This floor closes the bottom of a vehicle's end bay and holds a sensor that reads magnetic tape on the ground. The bay lies between steel members: 848 mm across and 352 lengthwise, from 885 to 1,237 from the vehicle's middle. The floor's underside is 26 mm above the ground, and nothing may reach below 20. On the centreline, 1,175 from the middle, sits the sensor: its body is 170 x 36 and reaches 8 below its foot, which rests on the floor's top and takes two M4 screws 190 apart across the vehicle. It weighs 0.26 kg. The hall is dry, and 80 floors are needed a year.

The load is a quarter of a kilogram, so thickness follows from the screws. A 4 mm sheet of S235 gives M4 a thread of one diameter without nuts, which nobody could hold under the vehicle.

The sheet is 847 x 351 mm and is welded to the members at its two short sides. At the bay's full 848 x 352 mm it would have no play, and a sheet cut a few tenths over, or members set a few tenths close, would keep it from going in. The smaller outline leaves 0.5 mm on each side, which the welds bridge. It is laser-cut flat, with no bends. A window of 172 x 38 lets the sensor's body through with 1 mm to spare all round; its corners have a radius of 2 mm, which the square body still clears. The sensor then reaches 4 mm below the sheet, to 22 above the ground, inside the limit of 20.

The two holes are 95 either side of the centreline, and 7 mm of metal remains between each and the window. They are drilled and tapped after welding, so that spatter doesn't foul the threads; the heat stays at the welded edges, 328.5 mm away.

CAD program (build123d, mm):

```python
"""End floor. The origin is on the centreline at the vehicle's middle, and the bay lies on -Y; z = 0 is the floor's underside, 26 above the ground."""

from build123d import *

LENGTH = 2500
SHEET = 3
END = LENGTH / 2
BEAM_X = 424
PLATE_T = 10
WHEEL_PLATE_Y = 880
FLOOR_T = 4
FLOOR_PLAY = 0.5  # on each side, so that the sheet goes in between the members
BEAM_END = END - SHEET - PLATE_T
WHEEL_BAY = (WHEEL_PLATE_Y + PLATE_T / 2, BEAM_END)
TAPE_SENSOR = dict(at=(0, -1175), body=(170, 36, 22), screws=(190, 0))


def pattern(pitch, at=(0, 0)):
    """The corners of a rectangle of screws; a pitch of 0 leaves a pair."""
    return sorted({(at[0] + a * pitch[0] / 2, at[1] + b * pitch[1] / 2) for a in (1, -1) for b in (1, -1)})


def area(x0, x1, y0, y1, radius=0, mode=Mode.ADD):
    with Locations(((x0 + x1) / 2, (y0 + y1) / 2)):
        if radius:
            RectangleRounded(abs(x1 - x0), y1 - y0, radius, mode=mode)
        else:
            Rectangle(abs(x1 - x0), y1 - y0, mode=mode)


def round_holes(places, d):
    with Locations(*places):
        Circle(d / 2, mode=Mode.SUBTRACT)


def unit_screws(unit, ends=(1,), shift=0):
    return [p for end in ends for p in pattern(unit["screws"], (unit["at"][0] + shift, end * unit["at"][1]))]


with BuildPart() as floor:
    with BuildSketch():
        area(FLOOR_PLAY - BEAM_X, BEAM_X - FLOOR_PLAY, FLOOR_PLAY - WHEEL_BAY[1], -WHEEL_BAY[0] - FLOOR_PLAY)
        with Locations(TAPE_SENSOR["at"]):
            RectangleRounded(TAPE_SENSOR["body"][0] + 2, TAPE_SENSOR["body"][1] + 2, 2, mode=Mode.SUBTRACT)
        round_holes(unit_screws(TAPE_SENSOR), 4)
    extrude(amount=FLOOR_T)

result = floor.part
```
